Oil has to get from a distributor to a hose on the far side of a robot carriage's deck. x counts from the deck's middle, y from its outer edge, and everything lies 6 mm above the deck. The distributor's outlet faces toward smaller y at x = 199, y = 1,065, and takes a 4 mm line 4 mm deep. The hose union opens at x = -402, y = 310, facing larger y, with a 10 mm deep socket. Clips wait at x = 0, y = 1,020 and x = -280, y = 560. Between them are a round opening of 125 mm radius about x = 0, y = 555, and robot pads that cover x = -360 to -170 at y = 195 to 385 and 725 to 915. Weld spatter falls here. 200 a year.

Spatter would burn through a plastic hose, so this stretch is soft copper tube, 4 mm outside with a 0.5 mm wall. It bends cold and seals in compression olives at both ends.

The clips and obstacles suggest the route. From the outlet the line drops to y = 1,020 and crosses the deck to x = -155. That lane lies between the opening's edge at -125 and the pads at -170, with 13 mm free beside the pads. It follows the lane to y = 560, turns out between the two pads, passes the second clip and runs along the deck's edge to y = 300, fully home in the union.

All four bends are 90 degrees, in one plane and at 10 mm radius, so a simple bender makes the part with one former. About 1,350 mm of tube goes into it.

CAD program (CadQuery, mm):

```python
"""Outer left oil line."""

import cadquery as cq

DROP_YS = (262, 1118)
MANIFOLD_X = 210
MANIFOLD_Y = 1105
OUTLET_XS = (-33, -11, 11, 33)
OUTLET_REACH = 40
OUTLET_GRIP = 4
OIL_D, OIL_WALL, OIL_R, OIL_H, OIL_SHORT = 4, 0.5, 10, 6, 38
OIL_EDGE_X = 402
OIL_LANES, OIL_DETOUR = (1020, 1028), (-155, 560)


def oil_route(outlet, lane, side, drop, *detour):
    """Corners of an oil line: from its outlet across the deck, and along its edge to short of a drop."""
    x, edge = MANIFOLD_X + OUTLET_XS[outlet], side * OIL_EDGE_X
    flat = [(x, MANIFOLD_Y - OUTLET_REACH + OUTLET_GRIP), (x, OIL_LANES[lane])]
    if detour:
        flat += [(detour[0], OIL_LANES[lane]), detour]
    flat += [(edge, flat[-1][1]), (edge, DROP_YS[drop] + (OIL_SHORT, -OIL_SHORT)[drop])]
    return [(*p, OIL_H) for p in flat]


OUTER_LEFT_ROUTE = oil_route(1, 0, -1, 0, *OIL_DETOUR)
route = OUTER_LEFT_ROUTE

path = cq.Wire.makePolygon([cq.Vector(*p) for p in route]).fillet(OIL_R)

result = (
    cq.Workplane("XZ", origin=route[0])
    .circle(OIL_D / 2)
    .circle(OIL_D / 2 - OIL_WALL)
    .sweep(path)
)
```
